- Joins a ball nut to the carriage that it drives. Quantity: 30 a year.
- Datum: the carriage's flat underside, above the screw's axis.
- Screw axis: 62 mm down, along the travel.
- Ball nut: 24 mm body, 10 mm flange, four M4 x 20 screws on a 32 mm circle at 45°. The nut must find its own centre before it is tightened.
- Carriage: two M5 screws from above, 28 mm apart across the travel, reaching 11 mm out of the underside.
- A cable carrier's sheet arm screws to the left face with two M3 screws, 9 mm apart along the travel, 14 mm down.
- Thrust: 196 N in use, 360 N at most when stalled. The carriage must hold position within 0.05 mm.
- Room: 25 mm to the left of the axis, 50 mm to the right, 90 mm down.

The thrust acts 62 mm below the joint, so the bracket is a short cantilever that has to be stiff. A solid block of 6061-T6, 44 x 16 x 81 mm, is milled in a few clampings.

At a stall the root sees 360 × 62 = 22 N m. With a section modulus of 44 × 16² / 6 = 1,880 mm³ that is 12 MPa. In use the nut's axis gives about 0.015 mm, inside the 0.05 mm allowed.

The 16 mm thickness also sets the lever of the two M5 screws: 22 N m over 8 mm is 2.8 kN, shared by two, well below their clamping force. Their threads are 13 mm deep.

The bore is 24.5 mm, so the 24 mm nut can shift 0.25 mm and settle on the screw before its four M4 screws are tightened. Two M3 threads in the left face take the cable carrier. The lower corners are chamfered 4 mm.

The model, in CadQuery:

```python
"""Nut bracket."""

import cadquery as cq

NUT_BORE = 24.5
NUT_CIRCLE = 32
FEED_SCREW_Z = 54
CARRIAGE_Z = 116
BRACKET_W, BRACKET_T, BRACKET_BOLTS = 44, 16, 28
CARRIER_BOLTS = 9
CARRIER_BOLT_Z = 102
PITCH = {3: 0.5, 4: 0.7, 5: 0.8, 6: 1, 8: 1.25}
LEAD_IN = 0.5


def tap(body, plane, places, m, deep):
    """Blind threads, with the core hole two pitches deeper."""
    body = body.copyWorkplane(cq.Workplane(plane)).pushPoints(places).hole(m, deep)
    return (
        body.copyWorkplane(cq.Workplane(plane))
        .pushPoints(places)
        .hole(m - PITCH[m], deep + 2 * PITCH[m])
    )


axis = FEED_SCREW_Z - CARRIAGE_Z
front = cq.Workplane("XZ", origin=(0, -BRACKET_T / 2, axis))
top = cq.Plane.XY()
side = cq.Plane(
    origin=(-BRACKET_W / 2, 0, CARRIER_BOLT_Z - CARRIAGE_Z),
    xDir=(0, 1, 0),
    normal=(-1, 0, 0),
)

bracket = (
    cq.Workplane("XY", origin=(0, 0, axis - 19))
    .box(BRACKET_W, BRACKET_T, 19 - axis, centered=(True, True, False))
    .edges("|Y and <Z")
    .chamfer(4)
)
bracket = bracket.copyWorkplane(front).hole(NUT_BORE).edges("%CIRCLE").chamfer(LEAD_IN)
bracket = bracket.copyWorkplane(front).polarArray(NUT_CIRCLE / 2, 45, 360, 4).hole(4)
bracket = tap(bracket, top, [(k * BRACKET_BOLTS / 2, 0) for k in (-1, 1)], 5, 13)
bracket = tap(bracket, side, [(k * CARRIER_BOLTS / 2, 0) for k in (-1, 1)], 3, 9)

result = bracket
```
